Children must not get at the four AA cells in the flat underside of a porch decoration without a tool, so its battery bay needs a door. Measured from the bay's middle, the opening is 60.4 mm wide and 59.6 mm long, in a recess 2 mm deep that leaves a rim of 1.5 mm at both ends. On one side, two openings in the bay's wall, 11 mm wide and 17 mm to each side of the middle, give onto a ledge 2.4 mm above the underside. On the other side, which has the same 1.5 mm rim, a pillar for a 2.9 mm tapping screw stands 39.5 mm from the middle, flush with the floor of the recess, which runs out round it, 11 mm wide, to 46.5 mm from the middle, so that a fingernail can get at the door's end. The door carries the cells' weight, about 1 N, and is opened a few times a season outdoors; 20,000 a year.

One screw is enough for the tool, if the other side hooks in. The door is a flat plate of injection-moulded ABS, 2 mm thick, so it lies flush in its recess with 0.25 mm of play all round, except beyond the screw, where 1.75 mm is left for a fingernail to lift it.

Two tabs, 10 mm wide and 1.5 mm thick, reach 3 mm past its edge and over the ledge, with 0.25 mm of clearance above it. The buyer tilts the door, slides the tabs in and swings it shut. Two tabs set 34 mm apart keep it from twisting about the screw.

On the opposite side a rounded ear, 10.5 mm wide, reaches out to the pillar and has a 3.5 mm hole for the screw. The cells' weight is too small to need ribs. The mould's parting steps up under the tabs, so they need no moving core.

The part in build123d (millimetres):

```python
"""Battery door. Its two tabs hook over the ledge beside the bay, and one screw holds the other side."""

from build123d import *

SCREW_PASS = 3.5
CELL_L = 50.3
CELL_PITCH = 14.8
BAY_W = 4 * CELL_PITCH + 1.2
BAY_L = CELL_L + 9.3
DOOR_T = 2
DOOR_LEDGE = 1.5
DOOR_PLAY = 0.25
DOOR_SCREW_X = -39.5
DOOR_EAR_D = 11
TAB_W, TAB_L, TAB_T, TAB_YS, TAB_LEDGE = 10, 3, 1.5, (-17, 17), 2.4


def bore(x, y, start, end, d):
    return Solid.make_cylinder(d / 2, abs(end - start), Plane((x, y, start), z_dir=(0, 0, end - start)))


def door_outline(larger=0, nail=0):
    """The door's recess, from the middle of the bay. nail is the recess's room for a fingernail beyond the ear; the door itself is drawn without it."""
    with BuildSketch() as outline:
        with Locations((-DOOR_LEDGE / 2, 0)):
            Rectangle(BAY_W + DOOR_LEDGE, BAY_L + 2 * DOOR_LEDGE)
        with Locations((DOOR_SCREW_X + (DOOR_EAR_D - nail) / 2, 0)):
            SlotOverall(2 * DOOR_EAR_D + nail, DOOR_EAR_D)
        fillet(outline.vertices().filter_by(lambda corner: abs(corner.Y) > DOOR_EAR_D), 1)
        offset(amount=larger)
    return outline.face()


outline, edge, lift = door_outline(-DOOR_PLAY), BAY_W / 2 - DOOR_PLAY, TAB_LEDGE + DOOR_PLAY
with BuildPart() as door:
    extrude(outline, amount=DOOR_T, dir=(0, 0, 1))
    with BuildSketch(*[Plane.XZ.offset(-y) for y in TAB_YS]):
        Polygon((edge - TAB_T - 0.2, DOOR_T), (edge, DOOR_T), (edge, lift), (edge + TAB_L, lift), (edge + TAB_L, lift + TAB_T - 0.5), (edge + TAB_L - 1, lift + TAB_T), (edge - TAB_T, lift + TAB_T), align=None)
    extrude(amount=TAB_W / 2, both=True)
    add(bore(DOOR_SCREW_X, 0, 0, DOOR_T, SCREW_PASS), mode=Mode.SUBTRACT)

result = door.part
```
